On top of the robot's deck stands a water swivel. Its housing holds the turning spindle's bearings, carries the hood, and takes the pull of the safety rope.

All heights are from the housing's underside. It stands on a round base, 70 across, whose 31.95 mm plug reaches 8 mm up inside, with four M5 threads below on a 57 circle. Two bearings, 20 × 32 × 7, sit at 8 to 15 and 41 to 48. Above them the spindle is 23.5 thick. The hood rests at 54.5 and has a 37 hole. Above it come two ring nuts, M36 × 1.5, ending at 76.5.

The rope pulls sideways with 1,300 N at 88. The hose pulls the spindle with 100 N at 284. Wet outside; one per robot, 300 a year.

All the surfaces that matter are round and share one axis, so the housing is turned from 6061 bar and anodised.

A single 31.98 bore, 48 deep from below, takes both bearings and the base's plug. Cut in one pass, it keeps all three in line. At its top it narrows to 25, a shoulder that stops the upper bearing's outer ring and clears the spindle.

Outside, a 70 mm flange, 8 thick, has four 5.5 holes. The body is 44 across, with a 6 mm wall round the bearings. It ends at 54.5 as the hood's seat, 3.5 mm wider all round than the hood's hole. A 3 mm relief to 33.6 lets the M36 × 1.5 thread run out, and the neck ends at 77.

The rope's moment just above the flange is 1,300 × 0.080 = 104 N m, and the hose adds 100 × 0.276 = 28 N m through the bearings. Pulling the same way, they make only 22 MPa in that tube. In the thinner relief, which the rope bends alone, it is 17 MPa.

CAD program (build123d, mm):

```python
"""Swivel housing, drawn at its height on the robot: its underside, the brief's zero, is at z = 196."""

import math
from build123d import *

CLEAR = {2.5: 2.9, 3: 3.4, 4: 4.5, 5: 5.5, 6: 6.6, 8: 9}
B6804 = (20, 32, 7)
EDGE = 0.5
SEAT_GRIP = 0.02  # N7 seats for the bearings' outer rings
DECK_Z = 190
HOOD_WALL = 2.5
DIMPLE_Z = 253
SWIVEL_FLANGE = 70
SWIVEL_PCD = 57
SWIVEL_NECK = (36, 1.5)
SWIVEL_BASE_T, SWIVEL_FLANGE_T, SWIVEL_SPACER = 6, 8, 26
SWIVEL_BEARING_Z = 204
NECK_TOP = 273
XP = (1, 0, 0)
YP = (0, 1, 0)
ZP = (0, 0, 1)


def at(x, y, z, axis=ZP, across=None):
    """A place whose z points along axis; a screw there has its head on that side."""
    return Location(Plane((x, y, z), x_dir=across or (YP if abs(axis[0]) == 1 else XP), z_dir=axis))


def ring(place, pcd, count, start=0):
    return [place * Rot(0, 0, start + 360 * k / count) * Pos(pcd / 2, 0, 0) for k in range(count)]


def corners(points, closed=True):
    """The lines and arcs through points (x, y) or (x, y, radius)."""
    spots, stops = [Vector(p[0], p[1]) for p in points], []
    for k, (p, here) in enumerate(zip(points, spots)):
        if len(p) < 3 or not p[2]:
            stops.append([here])
            continue
        a, b = (spots[k - 1] - here).normalized(), (spots[(k + 1) % len(spots)] - here).normalized()
        half = math.radians(a.get_angle(b)) / 2
        stops.append([here + a * (p[2] / math.tan(half)), here + (a + b).normalized() * (p[2] / math.sin(half) - p[2]), here + b * (p[2] / math.tan(half))])
    edges = []
    for k, stop in enumerate(stops):
        if len(stop) == 3:
            edges.append(Edge.make_three_point_arc(*stop))
        after = stops[(k + 1) % len(stops)][0]
        if (closed or k + 1 < len(stops)) and (after - stop[-1]).length > 1e-6:
            edges.append(Edge.make_line(stop[-1], after))
    return Wire(edges)


def outline(points):
    """A face inside these corners, looking up."""
    area = sum(a[0] * b[1] - b[0] * a[1] for a, b in zip(points, [*points[1:], points[0]]))
    return Face(corners(list(points) if area > 0 else list(points)[::-1]))


def is_groove(steps, k):
    return 0 < k < len(steps) - 1 and steps[k][1] <= 3 and steps[k][0] < min(steps[k - 1][0], steps[k + 1][0])


def stepped(steps, z=0, inside=False):
    """The (r, z) corners of a row of (diameter, length); corners that stand out are chamfered, but not at a groove."""
    points, out = [], -1 if inside else 1
    for k, (d, length) in enumerate(steps):
        ends = []
        for other in (k - 1, k + 1):
            drop = out * (d - steps[other][0]) / 2 if 0 <= other < len(steps) else 2 * EDGE
            ends.append(min(EDGE, drop / 2, length / 3) if drop > 0 and d and (drop >= 1.5 or not 0 <= other < len(steps) if inside else not is_groove(steps, other)) else 0)
        points += [(d / 2 - out * ends[0], z)] * bool(ends[0]) + [(d / 2, z + ends[0]), (d / 2, z + length - ends[1])] + [(d / 2 - out * ends[1], z + length)] * bool(ends[1])
        z += length
    return points


def turn(steps, bores=(), z=0):
    """Revolves a row of (diameter, length) about z; bores is such a row for the inside, and as long."""
    inside = stepped(bores or [(0, sum(s[1] for s in steps))], z, True)
    if bores and not bores[0][0]:
        inside = [(0, z), *inside[1:]]
    revolve(Plane.XZ * outline([*stepped(steps, z), *inside[::-1]]), Axis.Z)


def take(tool, places):
    add([p * tool for p in places], mode=Mode.SUBTRACT)


def drill(places, d, depth, point=False):
    """Holes from each place into the work; a blind one ends in the drill's point."""
    take(Solid.revolve(Plane.XZ * outline([(0, 0), (d / 2, 0), (d / 2, -depth), (0, -depth - 0.3 * d * point)]), 360, Axis.Z), places)


def swivel_screws(z, axis=ZP):
    return ring(at(0, 0, z, axis), SWIVEL_PCD, 4, 45)


HOUSING_Z = DECK_Z + SWIVEL_BASE_T
BEARING_TOP = SWIVEL_BEARING_Z + 2 * B6804[2] + SWIVEL_SPACER
LID_SEAT = DIMPLE_Z - HOOD_WALL
SWIVEL_HOUSING = ([(SWIVEL_FLANGE, SWIVEL_FLANGE_T), (44, LID_SEAT - HOUSING_Z - SWIVEL_FLANGE_T), (SWIVEL_NECK[0] - 2.4, 3), (SWIVEL_NECK[0], NECK_TOP - LID_SEAT - 3)],
                  [(B6804[1] - SEAT_GRIP, BEARING_TOP - HOUSING_Z), (25, NECK_TOP - BEARING_TOP)], HOUSING_Z)
sizes = SWIVEL_HOUSING
top = HOUSING_Z + SWIVEL_FLANGE_T
t = SWIVEL_FLANGE_T

with BuildPart() as piece:
    turn(*sizes)
    drill(swivel_screws(top), CLEAR[5], t)

result = piece.part
```
